- One of four identical springs, 90 degrees apart round an axle. Together they join two end caps and grip the core of a paint roller cover. 800,000 a year.
- Datum: the axle's axis, at the cage's mid-length (x = 0).
- Each cap has a slot for the wire's end from x = 43 to 46 (and −43 to −46), closed at 46 except for a 2.5 mm wide pocket in the middle. The slot is 4.7 mm wide and spans radii 14.9 to 16.2 mm. The end must stay put, not twist, and be able to tip.
- The caps' rims are at x = ±36.5. There the wire passes inside a 17.3 mm radius. Pegs reach a 13.5 mm radius as far in as x = ±33.7.
- Cores of 37.7 to 38.4 mm bore, nominally 38.1, slide on and off over one cap.
- Pull-off for a nominal core: about 40 N for the set of four, at friction 0.2.
- The spring must recover fully each time, in paint and rinsing water.

Forty newtons at a friction of 0.2 means 200 N of squeeze, or 25 N at each end of four straight gripping lengths.

The wire's middle stands 20 mm from the axis at its outer side, so a 38.1 mm core presses it in by 0.95 mm. As a beam 86 mm long between the slots, bearing 23 mm from each end, 2.5 mm steel wire gives those 25 N. With 2 mm wire it would be 10 N, with 3 mm 52 N.

Ramps of about 18 degrees at both ends let the core ride on and off, with a 20 mm radius at the knees. The worst moment is a 37.7 mm core on the first knee alone: 54 N, and 54 × 23 × 63 / 86 / 1.53 mm³ ≈ 590 MPa. Hard-drawn spring wire bears that without heat treatment.

The ends are pressed to flats 1.0 × 4.9 mm. Their edges bite in the 4.7 mm slots and stop the bow from turning, while the thin side leaves room to tip. Galvanised coil is cut, flattened and bent in one pass.

CAD program (FreeCAD, mm):

```python
"""Cage wire. x = 0 is its mid-length; y = 0 runs through its flat ends, 15.4 mm out from the axle's axis, and +y points away from the axle."""

import math

import FreeCAD as App
import Part
from FreeCAD import Vector

CAP_L = 16
CAP_GAP = 73
SOCKET_Z = 6.5
WIRE_D = 2.5
KNEE_R = 20
FOOT_R = 8
CAGE_D = 40
WIRE_END_R = 15.4
WIRE_MIDDLE, WIRE_RAMP = 45, 10.5
FLAT_L = 8.5
FLAT_T, FLAT_W, FLAT_BLEND = 0.4 * WIRE_D, 1.96 * WIRE_D, 1.2 * WIRE_D  # as wide as the former presses them
WIRE_RISE = (CAGE_D - WIRE_D) / 2 - WIRE_END_R
WIRE_L = CAP_GAP + 2 * (CAP_L - SOCKET_Z)

round_to = WIRE_L / 2 - FLAT_L - FLAT_BLEND

# tangent lengths of the two bends, on either side of their corners
slope = math.atan2(WIRE_RISE, WIRE_RAMP)
knee_x, foot_x = WIRE_MIDDLE / 2, WIRE_MIDDLE / 2 + WIRE_RAMP
knee_t, foot_t = KNEE_R * math.tan(slope / 2), FOOT_R * math.tan(slope / 2)

knee_start = Vector(knee_x - knee_t, WIRE_RISE, 0)
knee_mid = knee_start + Vector(KNEE_R * math.sin(slope / 2), -KNEE_R * (1 - math.cos(slope / 2)), 0)
knee_end = Vector(knee_x + knee_t * math.cos(slope), WIRE_RISE - knee_t * math.sin(slope), 0)
foot_start = Vector(foot_x - foot_t * math.cos(slope), foot_t * math.sin(slope), 0)
foot_end = Vector(foot_x + foot_t, 0, 0)
foot_mid = foot_end + Vector(-FOOT_R * math.sin(slope / 2), FOOT_R * (1 - math.cos(slope / 2)), 0)

path = Part.Wire([
    Part.LineSegment(Vector(0, WIRE_RISE, 0), knee_start).toShape(),
    Part.Arc(knee_start, knee_mid, knee_end).toShape(),
    Part.LineSegment(knee_end, foot_start).toShape(),
    Part.Arc(foot_start, foot_mid, foot_end).toShape(),
    Part.LineSegment(foot_end, Vector(round_to, 0, 0)).toShape(),
])

# sections are drawn in XY, then turned so that x, y, z run along y, z, x
across = App.Rotation(Vector(1, 1, 1), 120)

wire_section = Part.Wire(Part.makeCircle(WIRE_D / 2))
wire_section.Placement = App.Placement(Vector(0, WIRE_RISE, 0), across)
wire = path.makePipeShell([wire_section], True, False)

blend_start = Part.Wire(Part.makeCircle(WIRE_D / 2))
blend_start.Placement = App.Placement(Vector(round_to, 0, 0), across)
blend_end = Part.makePolygon([
    Vector(-FLAT_T / 2, -FLAT_W / 2, 0),
    Vector(FLAT_T / 2, -FLAT_W / 2, 0),
    Vector(FLAT_T / 2, FLAT_W / 2, 0),
    Vector(-FLAT_T / 2, FLAT_W / 2, 0),
    Vector(-FLAT_T / 2, -FLAT_W / 2, 0),
])
blend_end.Placement = App.Placement(Vector(round_to + FLAT_BLEND, 0, 0), across)
blend = Part.makeLoft([blend_start, blend_end], True, False)

# the flat keeps the bow pointing outward
flat = Part.makeBox(FLAT_L, FLAT_T, FLAT_W, Vector(round_to + FLAT_BLEND, -FLAT_T / 2, -FLAT_W / 2))

half = wire.fuse(blend).fuse(flat)
result = half.fuse(half.mirror(Vector(0, 0, 0), Vector(1, 0, 0))).removeSplitter()
Part.show(result)
```
